Four upright legs carry a robot arm that swings and stops hard. This part ties two neighbouring legs together, once near the floor and once at the top, so that the stand doesn't sway or twist.

- The legs are 100 mm square steel tubes with 8 mm corner radii, 660 mm over their outsides, which leaves 460 mm between them.
- The outside of the stand should be flush, without ledges that collect fruit and dirt.
- At the top it also meets the 12.7 mm plates that close the legs. Nothing may stand higher than these.
- Each end takes a bending moment of up to 0.3 kN m in the upright plane.
- The hall is damp.
- Eight to a stand, 2,400 a year.

A tie that must resist bending at both ends wants a closed section, welded all round. Box section in S235 comes from stock, welds without preheating and needs only a saw cut. The ends are then dressed for the weld.

The length is the gap itself, 460 mm. The width is 100 mm, like the legs, so both side faces are flush with them. The price is that the side walls end over the legs' rounded corners, where the weld has to fill a groove.

Height is 80 mm and wall 4 mm. The section modulus, with the rounded corners, is then about 33,500 mm³, and 0.3 kN m gives 300,000 / 33,500 = 9 MPa. Stress therefore doesn't set the size; the depth is there for stiffness and for a long weld on each leg.

There are no holes or notches, so one piece serves at both heights.

CAD program (build123d, mm):

```python
"""Pedestal rail."""

from build123d import *

PEDESTAL_W = 660
LEG_W, RAIL_H, PEDESTAL_WALL, TUBE_R = 100, 80, 4, 8
RAIL_L = PEDESTAL_W - 2 * LEG_W
length = RAIL_L
width = LEG_W
height = RAIL_H
wall = PEDESTAL_WALL
corner = TUBE_R

with BuildPart() as part:
    with BuildSketch(Plane.YZ):
        RectangleRounded(width, height, corner)
        RectangleRounded(width - 2 * wall, height - 2 * wall, corner - wall, mode=Mode.SUBTRACT)
    extrude(amount=length / 2, both=True)

result = part.part
```
